This is the slider that carries one finger of a robot gripper. Axes: x along the tool from the rail's middle, y outward from the slider's own middle, z up.

- Rail: 10 mm square, along y, greased.
- Finger: stands against the front at x 10 and has a flange on the inner side, y -12 to -5. Two M2.5 x 16 screws at x 0, z ±10 come through the flange from y -12. The flange can be cut away round the rail.
- Link: pivots on an M3 screw that points along x, square to the rail, on a seat at x -11.7, and goes 4 mm in.
- Room: y -15, where the opposite slider comes, to 5.3, where the rail's posts stand.

The link pulls with up to 120 N at x -13, and the gripped part pushes back at x 31. Gripping should leave the two fingers parallel, despite play. 400 a year.

Pull and push are 44 mm apart, so the slider tips and bears on the two ends of its way: 120 x 44 / 17.7 = about 300 N each. Guide length is what counts. The body is only 10 mm wide, so I run a sleeve on inward, through the flange, to y -13.5. That makes 18.5 mm of guide, 17.7 between its chamfers, with a wall of at least 1.4 round the sleeve.

The way is 10.4 square. With that play the slider tilts 0.4 / 17.7, about 1.3°. Way and link seat are therefore turned 1.5° in the body: the finger toes in when free and comes nearly parallel under load.

It is a PETG print, nearly solid, standing on its outer face so that the way is upright and needs no support. Brass inserts take the threads. Those for the finger sit in the outer face, so its screws draw them deeper into the body.

CAD program (CadQuery, mm):

```python
"""Carriage."""

import cadquery as cq

ROLL_X = 65
RAIL_X = 131
CLEAR = {2: 2.4, 2.5: 2.9, 3: 3.4, 4: 4.5, 5: 5.5}  # ISO 273, medium
INSERT_WALL = 1  # the stocked heat-set inserts take a hole this much wider than their thread; their knurl is left off
SERVO_H = 34
HORN_H = 2
ROLL_T = 4
SHIM_T = 2.5
GRIP_X = ROLL_X + ROLL_T + 2 * SHIM_T + SERVO_H  # the gripper servo's front
RAIL = 10
RAIL_L = 100
CRANK_T = 6.5
LINK_EYE = 8.5
BUSH_L = 4
BUSH_FLANGE_T = 1.2
CAR_BACK, CAR_FRONT, CAR_HALF, CAR_W, CAR_BEVEL, CAR_SCREWS, CAR_PLAY = -9, 10, 13, 10, 3, 10, 0.2
CAR_SLEEVE, CAR_INNER = 7, 13.5  # the guide runs on through the finger's flange, so that it can't cock on the rail
TOE_IN = 1.5  # degrees: the grip takes up the guide's play, and the pads then lie parallel
CAR_PIVOT = GRIP_X + HORN_H + CRANK_T + BUSH_L - BUSH_FLANGE_T - RAIL_X


def both_sides(points):
    """An outline that is symmetric about x, from its upper side."""
    return [(x, -y) for x, y in points] + points[::-1]


CAR_OUTSIDE = cq.Workplane("ZX", origin=(0, CAR_W / 2, 0))
SQUARE = ((0, 0, 0), (0, 0, 1), TOE_IN)  # the rail's own axes, to which the way and the pivot are square

way = RAIL + 2 * CAR_PLAY
carriage = (
    cq.Workplane("XZ")
    .polyline(both_sides([(CAR_PIVOT - 0.5, LINK_EYE / 2), (CAR_BACK, LINK_EYE / 2 + 1), (CAR_BACK, CAR_HALF - CAR_BEVEL), (CAR_BACK + CAR_BEVEL, CAR_HALF), (CAR_FRONT, CAR_HALF)]))
    .close()
    .extrude(CAR_W / 2, both=True)
)
sleeve = (
    cq.Workplane("XZ")
    .polyline(both_sides([(CAR_BACK, CAR_SLEEVE), (CAR_SLEEVE, CAR_SLEEVE)]))
    .close()
    .extrude(CAR_INNER)
)
carriage = carriage.union(sleeve).cut(cq.Workplane().box(way, RAIL_L, way).rotate(*SQUARE))

reach = way / 2 + 0.5
mouth = carriage.faces(">Y").edges(
    cq.selectors.BoxSelector((-reach, CAR_W / 2 - 1, -reach), (reach, CAR_W / 2 + 1, reach))
)
carriage = carriage.faces("<Y").edges().add(mouth).chamfer(0.4)

carriage = (
    carriage.copyWorkplane(CAR_OUTSIDE)
    .pushPoints([(s * CAR_SCREWS, 0) for s in (-1, 1)])
    .cboreHole(CLEAR[2.5], 2.5 + INSERT_WALL, 5)
)

pivot = cq.Workplane("YZ", origin=(CAR_PIVOT, 0, 0))
carriage = (
    carriage
    .cut(pivot.rect(2 * CAR_W, 2 * CAR_W).extrude(-1).rotate(*SQUARE))
    .cut(pivot.circle((3 + INSERT_WALL) / 2).extrude(-CAR_PIVOT).rotate(*SQUARE))
)

result = carriage
```
